- Joins two thin upright feet into one leg of a small drone.
- Heights count from the ground, widths from the leg's centre line.
- The feet are 3 mm plywood, inner faces 34 mm apart. Each has two upright slots, 12.1 x 3.1 mm, centred at heights 15 and 43.
- The hub's underside lies at height 61. The arm must slide off the hub together with this leg, so nothing is fixed to it.
- On the centre line, a cable tie's head hangs 4.6 mm below the hub; it is 6.2 mm wide.
- Worst load: 50 N sideways at the ground, from one foot face toward the other, when the leg digs in while drifting.
- Damp grass; 150 a year.

A sideways load would bend the thin feet across their 3 mm. A plate between them works in its own plane instead and leaves the feet only push and pull. It is routed from the same 3 mm plywood and glued in by two 12 mm tabs a side.

It stands on the ground and reaches up to 60.5 mm, so the feet are braced over their whole height and 0.5 mm stays free under the hub. A notch 10 mm wide and 10 deep in the top edge clears the tie's head.

A 20 mm hole midway between the tabs saves a little weight. It leaves 7 mm of wood each side. There each strip carries 25 N at a lever of 10 mm, and 250 / 24.5 = 10 MPa, which plywood stands.

CAD program (CadQuery, mm):

```python
"""Leg brace. Stands on the floor between an arm's feet and reaches up to the bottom plate, so that it takes a side load in its own plane.
Drawn lying flat: y is the height above the ground, x = 0 the leg's centre line."""

import cadquery as cq

PLY = 3  # the sheet as measured: every slot follows it
RELIEF = 1.1  # radius that frees a tab's corner from the 2 mm cutter
LEAD_IN = 0.5  # left free under the hub
TAB = 12
HUB_GAP = 22  # between the plates
ARM_TOP, ARM_W, ARM_DEPTH = 95, 40, 40
ARM_INSIDE = ARM_W - 2 * PLY
HOLE_D = 20
BRACE_NOTCH = 10
BRACE_TABS = (15, 43)  # above the floor
TOP_PLATE_Z = ARM_TOP - ARM_DEPTH / 2 + HUB_GAP / 2
BOTTOM_PLATE_Z = TOP_PLATE_Z - HUB_GAP - PLY
BRACE_H = BOTTOM_PLATE_Z - LEAD_IN

# Centres of the reliefs at the square inside corners: a dog-bone on each side of every tab
reliefs = [
    (side * (ARM_INSIDE / 2 + 0.7), z + end * (TAB / 2 + 0.7))
    for z in BRACE_TABS
    for side in (-1, 1)
    for end in (-1, 1)
]

# the lower tie's way
notch = (
    cq.Workplane("XY")
    .center(0, BRACE_H)
    .rect(BRACE_NOTCH, 2 * BRACE_NOTCH)
    .extrude(PLY)
    .edges("|Z")
    .fillet(3)
)

tabs = (
    cq.Workplane("XY")
    .pushPoints([(0, z) for z in BRACE_TABS])
    .rect(ARM_W, TAB)
    .extrude(PLY)
)

hole = (
    cq.Workplane("XY")
    .center(0, sum(BRACE_TABS) / 2)
    .circle(HOLE_D / 2)
    .extrude(PLY)
)

brace = (
    cq.Workplane("XY")
    .center(0, BRACE_H / 2)
    .rect(ARM_INSIDE, BRACE_H)
    .extrude(PLY)
    .union(tabs)
    .cut(hole)
    .cut(notch)
    .cut(cq.Workplane("XY").pushPoints(reliefs).circle(RELIEF).extrude(PLY))
)

result = brace
```
